This is the hollow motor shaft in a robot arm's forearm; it runs at up to 5000 rpm with 0.48 Nm peak, round a 12 mm cable tube that must not be touched. Along the axis from the elbow housing's front face it carries, in mm: the reducer's wave generator with a 16 mm D bore, 13.8 to 25; a seal lip for 17 mm, 26.7 to 29.7; 17 mm bearings at 30 to 35 and 53.5 to 58.5; a bonded magnet ring of 19 mm bore, 37 to 49; a brake disc with a 16 mm D bore, 62 to 68; and an encoder ring of 16 mm bore, 73.5 to 77.5. All D bores have flats 0.5 mm deep, but are round next to the shaft's shoulders, from 22 to 25 and from 62 to 63.2; 800 shafts are needed a year.

The tube inside and the bores outside leave little wall. I drill 13 mm right through, which keeps 0.5 mm clear of the tube all round. Under the D flats 1 mm of steel remains. That is enough: 0.48 Nm on the 16 mm section gives about 1 MPa in shear.

The steps rise to the middle, so everything slides on from its own end: 16 mm, 17 mm, then 19 mm under the magnet ring, and down again. The 19 mm part ends at 35 and 53.5 mm, and its shoulders locate the two bearings. It is 0.04 mm under size for the adhesive.

C45 steel is turned in collets, the flats are milled, the front seat is induction-hardened to 55 HRC, and the bearing and seal seats are ground afterwards. The seats are 17.008 mm for a light press; the seal's lip runs on the front one. At 5000 rpm it rubs at about 4.5 m/s, and would wear a groove in soft C45.

The model, in OpenSCAD:

```openscad
// J4 rotor shaft.

$fn = 96;

PLAY = 0.03;
GLUE_GAP = 0.04;
RING_FIT = 0.008;
J4_INPUT = 25;
J4_BRAKE_AT = 60;
J4_BEARING = [17, 26, 5];
J4_BEARINGS = [30, 53.5];
J4_SHAFT_BORE = 13;
J4_SHAFT_END = 79;
J4_ROTOR_BORE = 19;

REDUCER_14_SHAFT = 16;
SHAFT_FLAT = 0.5;

J4_SHAFT_START = 14;
CHAMFER = 0.3;

END_R = (REDUCER_14_SHAFT - PLAY) / 2;
SEAT_R = (J4_BEARING[0] + RING_FIT) / 2;
ROTOR_R = (J4_ROTOR_BORE - GLUE_GAP) / 2;
SEAT_CHAMFER = min(CHAMFER, 0.4 * (SEAT_R - END_R));

// The turned contour as [radius, z], its outer corners chamfered.
module shaft_profile() {
    seat_1 = J4_BEARINGS[0] + J4_BEARING[2];
    seat_2 = J4_BEARINGS[1];
    seat_end = J4_BRAKE_AT + 2;
    polygon([
        [J4_SHAFT_BORE / 2, J4_SHAFT_START],
        [END_R - CHAMFER, J4_SHAFT_START],
        [END_R, J4_SHAFT_START + CHAMFER],
        [END_R, J4_INPUT],
        [SEAT_R - SEAT_CHAMFER, J4_INPUT],
        [SEAT_R, J4_INPUT + SEAT_CHAMFER],
        [SEAT_R, seat_1],
        [ROTOR_R - CHAMFER, seat_1],
        [ROTOR_R, seat_1 + CHAMFER],
        [ROTOR_R, seat_2 - CHAMFER],
        [ROTOR_R - CHAMFER, seat_2],
        [SEAT_R, seat_2],
        [SEAT_R, seat_end - SEAT_CHAMFER],
        [SEAT_R - SEAT_CHAMFER, seat_end],
        [END_R, seat_end],
        [END_R, J4_SHAFT_END - CHAMFER],
        [END_R - CHAMFER, J4_SHAFT_END],
        [J4_SHAFT_BORE / 2, J4_SHAFT_END]
    ]);
}

// The flat that a set screw or a D bore drives, on the +y side of a shaft along z.
module shaft_flat(d, start, end) {
    translate([-d / 2, d / 2 - SHAFT_FLAT, start])
        cube([d, SHAFT_FLAT + 0.1, end - start]);
}

difference() {
    rotate_extrude() shaft_profile();
    shaft_flat(REDUCER_14_SHAFT, 12, J4_INPUT - 2);
    shaft_flat(REDUCER_14_SHAFT, J4_BRAKE_AT + 3, J4_SHAFT_END + 2);
}
```
